- Front of a control cabinet, IP54, taken off for service by one person.
- Datum: centre of the opening, which is 1850 mm above the floor; heights up.
- The cabinet's front is 604 mm high and 600 wide. It has a flat rim 25 mm wide with a foam seal, 4.5 mm thick, which is to be pressed to 3 mm. Spacers at the screws set that gap.
- Fixing points, M5: 286 mm to either side at heights ±90 and ±270; 90 mm to either side at heights ±286. The upper two of the last four are studs, on which the lid hangs while the screws are out.
- Handle: bought, with two M5 threads 160 mm apart, level, 120 mm above the centre.
- Earth: a bought M5 weld stud on the lid's inner face, 60 mm below the centre and 240 mm to the right seen from the front, takes the lid's earth wire. It is welded to the cut sheet and is not in the program.
- Load: the seal's pressure and its own weight.
- 200 a year.

The rim and the spacers already define a flat joint, so the lid can be a flat sheet: no bends, no corners to weld. I cut it from 2 mm DC01 to the cabinet's full front, 604 x 600 mm, with 6 mm corner radii because it is carried by hand. It weighs 604 x 600 x 2 mm x 7.85 g/cm³ = 5.7 kg, which one person can carry. From the floor it is not an easy lift: the handle is at 1850 + 120 = 1970 mm and the studs are at 1850 + 286 = 2136 mm, above most people's heads. It must be taken off from a steady platform about 500 mm high, which brings the handle down to 1470 mm.

A flat lid bows between its screws, and the foam would then leak. The twelve holes never leave more than about 200 mm between neighbours, which keeps the span short.

All twelve are 5.5 mm, so the lid drops over the two studs without a search and the screws still find their threads. The handle's two holes lie above the middle, so the lid hangs upright from the hand while it is lifted on and off the studs.

CAD program (CadQuery, mm):

```python
"""Cabinet lid. x points up, y across and z out of the cabinet; the origin is the centre of the lid's inner face, 3 mm in front of the rim."""

import cadquery as cq

CLEARANCE = 5.5  # M5
CABINET = 600
CABINET_T = 2
HALF = CABINET / 2
LID_PITCH, LID_EDGE = 180, HALF - 14
HANDLE = (160, 45, 12)  # between its screws, height, bar
HANDLE_X = 120

lid = (
    cq.Workplane("XY")
    .rect(2 * (HALF + CABINET_T), 2 * HALF)
    .extrude(CABINET_T)
    .edges("|Z")
    .fillet(6)
)

# at the sides, the top (where studs take their place) and the bottom
screws = (
    cq.Workplane("XY")
    .rarray(LID_PITCH, 2 * LID_EDGE, 4, 2)
    .circle(CLEARANCE / 2)
    .extrude(CABINET_T)
)
top_and_bottom_screws = (
    cq.Workplane("XY")
    .rarray(2 * LID_EDGE, LID_PITCH, 2, 2)
    .circle(CLEARANCE / 2)
    .extrude(CABINET_T)
)
handle_screws = (
    cq.Workplane("XY")
    .pushPoints([(HANDLE_X, -HANDLE[0] / 2), (HANDLE_X, HANDLE[0] / 2)])
    .circle(CLEARANCE / 2)
    .extrude(CABINET_T)
)

result = lid.cut(screws).cut(top_and_bottom_screws).cut(handle_screws)
```
